Carry a spectrophotometer's optics on one beam without adjustment, 1,000 a year, lying in foam at 0 to 50 °C, giving 35 W of lamp heat to fan air. From the beam at the spectrograph's face, x runs upstream, y right looking downstream, z up (mm). It takes the spectrograph (50 opening; M6 at y/z -16/46.5, -48.5/-37.5, 15.5/-37.5); holder and tray (x 39 to 162; pads z -56.5; studs with 5 mm shanks at x/y 75.5/49.5, 127.5/49.5, 113.5/-68.5; M5 at 113/-61.5, 103.5/47, 300 N each); two lamps (seats y -37; spigots 33 at x 210.5, 14 at 247.5; M3 at z ±20, ±11; 3 mm pin at x 233.8); a lens cell (19 bore, shoulder x 188.2); a relay tube (21 bore, end x 262; M3 at y/z 10/10, -10/-10); the shutter module (M3 hole x 181.5, z 45, face y -28.7; ledge z 35); and the instrument's earth lead (M4 in the end at x 262, y/z 25/9.5).

The lamps, holder and spectrograph must line up without setting. Bolted uprights would each need aligning, so floor, uprights and lamp house are one gravity die casting in A356; 1,000 a year pays for the die. Its walls have 1° of draft, with about 1.2 mm of stock on machined faces, which are masked when it is painted. Bores of 21, 20.7 and 19 mm are cut in line from the upstream end, so both lenses share an axis, and the last step is the lens cell's shoulder. The 6 mm floor is ribbed below; pads 1.5 mm higher give the studs and M5 threads 7.5 mm of metal. Seven fins above and below the lamps offer about 7 x 2 x 2 x 78 x 28 mm = 0.06 m². At an assumed 20 W/m²K, 35 W warms them 35 / (20 x 0.06) = 29 K above the air.

CAD program (CadQuery, mm):

```python
"""Frame. The axes run as in the brief, but the origin lies 100.5 upstream of the spectrograph's face and 86 below the beam."""

from math import atan2, cos, pi, radians, sin, sqrt, tan

import cadquery as cq

beam_z = 86
draft = 1
lean = tan(radians(draft))
stock = 1.2  # on the machined faces of the castings
clear_m3 = 3.4
dowel_press = 0.01  # dowel holes are reamed so much under size
frame_front, frame_back, frame_bottom = -96, 60, 10
floor_z, wall, edge_r = 28, 6, 1.5
box_x, box_wall_x, box_rim_x, box_top, heel_r = -68, -76, -99.5, 135.5, 12
shelf_z, keel_y = 47, (-52, 20)
notch_x, notch_y = -84.5, (-75, -23.5)
boss_d, boss_x, bosses = 13, -100.5, [(-16, 132.5), (-48.5, 48.5), (15.5, 48.5)]  # spectrograph face, M6
port_d, port_step, port_step_x = 50, 1.5, -71.5
rib_x, wall_x, wall_back_x, wall_top, gusset_x = 64.5, 78.5, 85.5, 115, 95.5
rib_t, rib_top_x, gusset_z = 9.5, 74, 78
lug_y, lug_t, lug_x, lug_top, lug_hole_x = -28.7, 3.8, 75, 141, 81
cove_r, lug_cove_r = 2.5, 1  # the small one leaves room for the shutter's disc
fin_x, fin_pitch, fin_tip, fin_draft = 93.5, 11, 3.2, 2.5
fin_reach = [50, 50, 50, 50, 50, 50, 33]  # above and below the beam
fin_roots = [18, 22, 25, 23, 19, 16, 15]  # floor of the gap before each fin
house_front, house_back, seat_y, seat_half = -32, 43, -37, 26
beam_bore, tube_bore, house_end = 19, 21, 161.5  # bored in line from the far end
cell_room = tube_bore - 0.3  # down to the lens cell's shoulder
pad_z, pad_w, pad_x, pad_y = 29.5, 15, (-31, 33), (-65.5, 48.5)
thumb_screws = [(12.5, -61.5), (3, 47)]
studs = [(-25, 49.5), (27, 49.5), (13, -68.5)]  # both thumb screws pull inside their triangle
chassis_holes = [(x, y) for x in (-42, 42) for y in (-80, 34)]
stud_shank = 5
earth_at = (25, 9.5)  # M4 in the lamp house's end, for the instrument's earth lead
tap_depth, hole_depth = 9, 11
seat_r, seat_from, lug_face_z = 24, 121, 121
uv_x, uv_bore, uv_depth, uv_screw_r = 110, 33, 74, 20
spigot_l = 4
vis_x, vis_bore, vis_depth, vis_screw_r = 147, 14, 74, 11
lamp_bores = [(uv_x, uv_bore, uv_depth), (vis_x, vis_bore, vis_depth)]
key_x = 133.3
key_d = 3
key_depth = 6.2
source_x = 87.7
tube_screws = [(10, 10), (-10, -10)]
axle_z = 131


def level(z):
    return cq.Plane.named("XY", (0, 0, z))


def along_x(x, y=0, z=0):
    return cq.Plane.named("YZ", (x, y, z))


def facing_front(y):
    return cq.Plane.named("XZ", (0, y, 0))


def facing_left(x):
    """A plane that looks along -X; its x is -Y."""
    return cq.Plane((x, 0, 0), (0, -1, 0), (-1, 0, 0))


def block(x0, x1, y0, y1, z0, z1):
    return cq.Workplane("XY", origin=(x0, y0, z0)).box(x1 - x0, y1 - y0, z1 - z0, centered=False)


def outline(*corners):
    """A polygon through (x, y) or (x, y, radius)."""
    points = [c[:2] for c in corners]
    s = cq.Sketch().polygon(points + points[:1])
    for x, y, r in (c for c in corners if c[2:] and c[2]):
        s = s.reset().vertices(cq.selectors.NearestToPointSelector((x, y, 0))).fillet(r)
    return s.reset()


def across(sketch, x0, x1):
    """A (y, z) section, extruded from x0 to x1."""
    return cq.Workplane(along_x(x0)).placeSketch(sketch).extrude(x1 - x0)


def sideways(sketch, half):
    """An (x, z) section, extruded to both sides of the beam."""
    return cq.Workplane(facing_front(half)).placeSketch(sketch).extrude(2 * half)


def hollow(plane, sides, radii, depth, root=0, angle=draft):
    """A rectangular room that opens with draft from its floor on the plane."""
    x0, x1, y0, y1 = sides

    def section(grow):
        corners = [(x0 - grow, y0 - grow), (x1 + grow, y0 - grow), (x1 + grow, y1 + grow), (x0 - grow, y1 + grow)]
        return outline(*[(x, y, r + grow if r else 0) for (x, y), r in zip(corners, radii)])

    mouth = section(depth * tan(radians(angle))).moved(cq.Location(cq.Vector(0, 0, depth)))
    p = cq.Workplane(plane).placeSketch(section(0), mouth).loft()
    if root:
        p = p.faces(cq.selectors.DirectionMinMaxSelector(plane.zDir, False)).edges().fillet(root)
    return p


def rod(plane, places, d, length):
    return cq.Workplane(plane).pushPoints(places).circle(d / 2).extrude(length)


def tapered_rod(plane, places, d, length, taper):
    cone = cq.Solid.makeCone(d / 2, d / 2 - length * tan(radians(taper)), length)
    cones = [cone.moved(plane.location * cq.Location(cq.Vector(x, y, 0))) for x, y in places]
    return cq.Workplane(obj=cq.Compound.makeCompound(cones))


def sharp_edges(part):
    sides = [(face, face.Edges()) for face in part.faces().vals()]
    sharp = []
    for edge in part.edges().vals():
        middle = edge.positionAt(0.5)
        n = [face.normalAt(middle) for face, edges in sides if any(edge.isSame(e) for e in edges)]
        if len(n) == 2 and n[0].getAngle(n[1]) > radians(20):
            sharp.append(edge)
    return sharp


def between(y0, y1, top=lug_top + 1, r=0):
    """The drafted room from y0 to y1, as measured at the frame's underside."""
    inset = (top - frame_bottom) * lean
    return across(outline((y0, frame_bottom), (y1, frame_bottom), (y1 - inset, top, r), (y0 + inset, top, r)), -200, 200)


def cast_wall(section, room, r=edge_r):
    """One wall of the frame: a section along the beam, trimmed to its room, with rounded edges."""
    p = sideways(outline(*section), 120).intersect(room)
    if r:
        p = p.newObject(sharp_edges(p)).fillet(r)
    return p


def outer_bay():
    """The room under the lamp house, where the wall's draft runs the other way."""
    y0, y1, low = seat_y - 7, house_back + 4, beam_z - 200
    side = outline((wall_back_x - 200 * lean, low), (400, low), (400, beam_z), (wall_back_x, beam_z))
    front = outline((y0 - 11, low), (y1 + 11, low), (y1, beam_z), (y0, beam_z))
    return sideways(side, 100).intersect(across(front, 0, 400))


def lamp_cores():
    return [tapered_rod(facing_front(seat_y + depth - 2), [(x, beam_z)], bore - 3 - 2 * depth * lean, 150, -draft)
            for x, bore, depth in lamp_bores]


def chassis_pins():
    """Cored holes by which the casting is bolted down for milling."""
    return tapered_rod(level(floor_z - wall), chassis_holes, 6.6, wall, 2)


def fin_comb():
    """The upper half of the lamp house, seen from the front."""
    def half(reach, height):
        return fin_tip / 2 + (reach - height) * tan(radians(fin_draft))

    comb = [(wall_back_x - 3, 0), (wall_back_x - 3, fin_roots[0])]
    for k, (reach, before, after) in enumerate(zip(fin_reach, fin_roots, fin_roots[1:] + [0])):
        x = fin_x + k * fin_pitch
        far = x if after else house_end + stock - fin_tip / 2  # the last fin is faced
        comb += [(x - half(reach, before), before, 2), (x - fin_tip / 2, reach, 1.4),
                 (far + fin_tip / 2, reach, 1.4), (far + half(reach, after), after, 2 if after else 0)]
    return outline(*comb[::-1])


def house_sides(height):
    """Where the lamp house's sloping front and back lie, at a height above the beam."""
    tip = fin_reach[0] + 1
    return seat_y + (house_front - seat_y) * (height - seat_half) / (tip - seat_half), house_back + 4 * (1 - height / tip)


def make_lamp_house():
    tip, peak = fin_reach[0] + 1, seat_y - stock - 0.5
    sides = outline(*[(y, 0) for y in house_sides(0)], (house_back, tip), (house_front, tip))
    p = sideways(fin_comb(), 60).intersect(across(sides, 0, 200))
    edges = [e for e in sharp_edges(p) if e.Center().z > 0.1 and e.Center().x > wall_back_x - 2.9]
    p = p.newObject(edges).fillet(1)
    p = p.cut(across(outline((peak - 9, 0), (peak, 0), (peak + tip * lean, tip), (peak - 9, tip)), 0, 200))
    p = p.mirror("XY", union=True)
    notch = outline((-9, tip - 12, 2), (10, tip - 12, 2), (11, tip), (-10, tip))  # notch in the first fin
    p = p.cut(across(notch, fin_x - fin_pitch / 2, fin_x + fin_pitch / 2))
    return p.translate((0, 0, beam_z))


def box_section():
    rise = (box_top - frame_bottom) * lean
    return [(box_rim_x, frame_bottom, heel_r), (box_x, frame_bottom), (box_x - rise, box_top), (box_rim_x + rise, box_top)]


def blended_boss(y, z, face):
    """A boss that runs along a wall of the box, coved into the wall's upper face."""
    length = box_x - box_rim_x - 7.5
    rise = face + 7 - z  # from the boss's centre to those of its coves
    reach = sqrt((boss_d / 2 + 0.1 + 7) ** 2 - rise**2)
    a = atan2(rise, reach)
    middle = 5 * pi / 4 + a / 2

    def section(x, grow):
        r, cove = boss_d / 2 + 0.1 + grow, 7 - grow
        cove_y, cove_z = reach + cove * cos(middle), face + 7 + cove * sin(middle)
        return (
            cq.Workplane(along_x(x))
            .moveTo(y + r, z)
            .lineTo(y + reach, face + grow)
            .threePointArc((y + cove_y, cove_z), (y + r * cos(a), z + r * sin(a)))
            .threePointArc((y, z + r), (y - r * cos(a), z + r * sin(a)))
            .threePointArc((y - cove_y, cove_z), (y - reach, face + grow))
            .lineTo(y - r, z)
            .threePointArc((y, z - r), (y + r, z))
            .close()
            .val()
        )

    start = box_rim_x + 4
    boss = cq.Solid.makeLoft([section(start, 0), section(start + length, length * lean)])
    slope = outline((box_x - 8.5, box_top + 9.5), (box_x + 1.5, box_top - 10.5), (box_x + 10, box_top - 10.5), (box_x + 10, box_top + 9.5))
    return cq.Workplane(obj=boss).cut(sideways(slope, 100))


def make_box_upright():
    """The spectrograph's side: an open box with a shelf, a notch and three bosses."""
    p = cast_wall(box_section(), between(frame_front, frame_back, box_top, 4))
    for z0, z1, side in ((shelf_z + wall, box_top - wall - 0.5, 8), (0, shelf_z - 0.5, 7)):
        p = p.cut(hollow(facing_left(box_wall_x), (side - frame_back, -frame_front - side, z0, z1), [3] * 4, 30, 2.5))
    for (y, z), face in zip(bosses, (box_top, shelf_z + wall, shelf_z + wall)):
        p = p.union(blended_boss(y, z, face - 0.6))
    p = p.cut(hollow(level(box_top - 10), (-120, notch_x, *notch_y), [3] * 4, 15))
    for y in keel_y:  # ribs under the shelf
        room = hollow(facing_left(box_wall_x + 3), (-y - 3.2, -y + 3.2, 0, shelf_z + 10), [0] * 4, 30, angle=-1.5)
        p = p.union(cast_wall([(box_wall_x + 2, frame_bottom + 2), (box_wall_x + 2, shelf_z + 3),
                               (box_rim_x + 4, shelf_z + 3), (box_rim_x + 6, frame_bottom + 3, 10)], room))
    p = p.union(tapered_rod(along_x(boss_x - stock), bosses, boss_d, 8, -draft))
    y = bosses[0][0]
    flare = (  # the top wall flares out to its boss
        cq.Workplane(level(box_top - wall))
        .polyline([(box_rim_x + 5, y), (box_rim_x + 5, y + 34), (boss_x - stock, y + 10), (boss_x - stock, y)])
        .close()
        .extrude(wall, taper=draft)
    )
    return p.union(flare).cut(tapered_rod(along_x(box_wall_x), [(0, beam_z)], port_d - 2 * stock, 12, draft))


def make_floor():
    """The floor, with the coves that join it to the uprights, and the holder's pads."""
    p = cast_wall([(box_x - 6, frame_bottom), (wall_x + 4, frame_bottom), (wall_x + 4, floor_z + 8), (wall_x + 2, floor_z + 8, 1.8), (wall_x, floor_z, 4),
                   (box_x, floor_z, 5), (box_x - 2, floor_z + 8, 1.8), (box_x - 6, floor_z + 8)], between(frame_front + 0.1, frame_back - 0.1))
    for y in pad_y:
        p = p.union(hollow(level(floor_z), (*pad_x, y - pad_w / 2, y + pad_w / 2), [5] * 4, pad_z + stock - floor_z, angle=-2))
    return p


def make_lamp_upright():
    """A wall with two end ribs and the shutter's lug."""
    def back(z):
        return wall_back_x - (z - beam_z) * lean

    foot = (lug_top - frame_bottom) * lean
    lug = (lug_y - lug_t - 0.5 - foot, lug_y + stock + foot)
    # the wall's ends stay square inside the ribs
    p = cast_wall([(wall_x, frame_bottom, edge_r), (back(frame_bottom), frame_bottom, edge_r), (back(wall_top), wall_top, edge_r),
                   (wall_x + (wall_top - frame_bottom) * lean, wall_top, edge_r)], between(frame_front + 3, frame_back - 3), r=0)
    for y in (frame_front, frame_back - rib_t):
        p = p.union(cast_wall([(rib_x, frame_bottom), (gusset_x, frame_bottom), (back(gusset_z), gusset_z),
                               (back(wall_top), wall_top), (rib_top_x, wall_top)], between(y, y + rib_t)))
    p = p.union(cast_wall([(rib_x, frame_bottom), (back(frame_bottom), frame_bottom), (back(lug_top), lug_top), (lug_x, lug_top)], between(*lug)))
    # coves between wall and ribs
    coves = block(wall_x - 3, wall_x + 3, frame_front + 5, frame_back - 5, frame_bottom + 6, wall_top - 2)
    for y0, y1, r in ((frame_front + rib_t, lug[0], cove_r), (lug[1], frame_back - rib_t, lug_cove_r)):
        coves = coves.cut(hollow(level(frame_bottom), (50, wall_x + 0.1, y0 - 0.1, y1 + 0.1), (0, r, cove_r, 0), wall_top))
    return p.union(coves).cut(outer_bay())


def make_frame_casting():
    ribs = [frame_front + 4, *keel_y, frame_back - 4]
    p = make_floor().union(make_box_upright()).union(make_lamp_upright()).union(make_lamp_house())
    for core in [*lamp_cores(), chassis_pins()]:
        p = p.cut(core)
    underside = cq.Plane((0, 0, floor_z - wall), (1, 0, 0), (0, 0, -1))
    for y0, y1 in zip(ribs, ribs[1:]):  # ribbed underside
        p = p.cut(hollow(underside, (box_x - 1, wall_x, -y1 + 3, -y0 - 3), [4] * 4, 15, 3, 2))
    return p


def lamp_screws():
    return [(x, beam_z + way * r) for x, r in ((uv_x, uv_screw_r), (vis_x, vis_screw_r)) for way in (1, -1)]


seat, pad, end = facing_front(seat_y), level(pad_z), along_x(house_end, 0, beam_z)
p = (
    make_frame_casting()
    .cut(block(-40, 45, frame_front, frame_back, pad_z, pad_z + 5))
    .cut(block(rib_x, wall_back_x + 1, lug_y, lug_y + 5, lug_face_z, lug_face_z + 30))
    .cut(block(seat_from, house_end + 5, seat_y - 5, seat_y, beam_z - 40, beam_z + 40))
    .cut(rod(seat, [(uv_x, beam_z)], 2 * seat_r, 5))
    .intersect(block(boss_x, house_end, -200, 200, 0, 200))
)
for x, bore, depth in lamp_bores:
    p = p.cut(rod(seat, [(x, beam_z)], bore, -spigot_l - 4)).cut(rod(seat, [(x, beam_z)], bore - 0.5, -depth))
p = (
    p.cut(rod(seat, lamp_screws(), 3, -tap_depth))
    .cut(rod(seat, [(key_x, beam_z)], key_d - dowel_press, -key_depth))
    .cut(rod(end, tube_screws, 3, -tap_depth))
    .cut(rod(end, [earth_at], 4, -tap_depth))
)
for d, x in ((tube_bore, uv_x), (cell_room, source_x), (beam_bore, wall_x)):
    p = p.cut(rod(end, [(0, 0)], d, x - house_end))
lug = facing_front(lug_y - lug_t)
p = (
    p.cut(rod(along_x(boss_x), bosses, 6, 2 * tap_depth))
    .cut(rod(along_x(box_wall_x - 1), [(0, beam_z)], port_d, 12))
    .cut(rod(along_x(port_step_x), [(0, beam_z)], port_d + 2 * port_step, 5))
    .cut(rod(pad, studs, stud_shank, -hole_depth))
    .cut(rod(pad, thumb_screws, 5, -hole_depth))
    .cut(rod(lug, [(lug_hole_x, axle_z)], clear_m3, -lug_t))
    .cut(rod(lug, [(lug_hole_x, axle_z)], 6, 2))
)

result = p
```
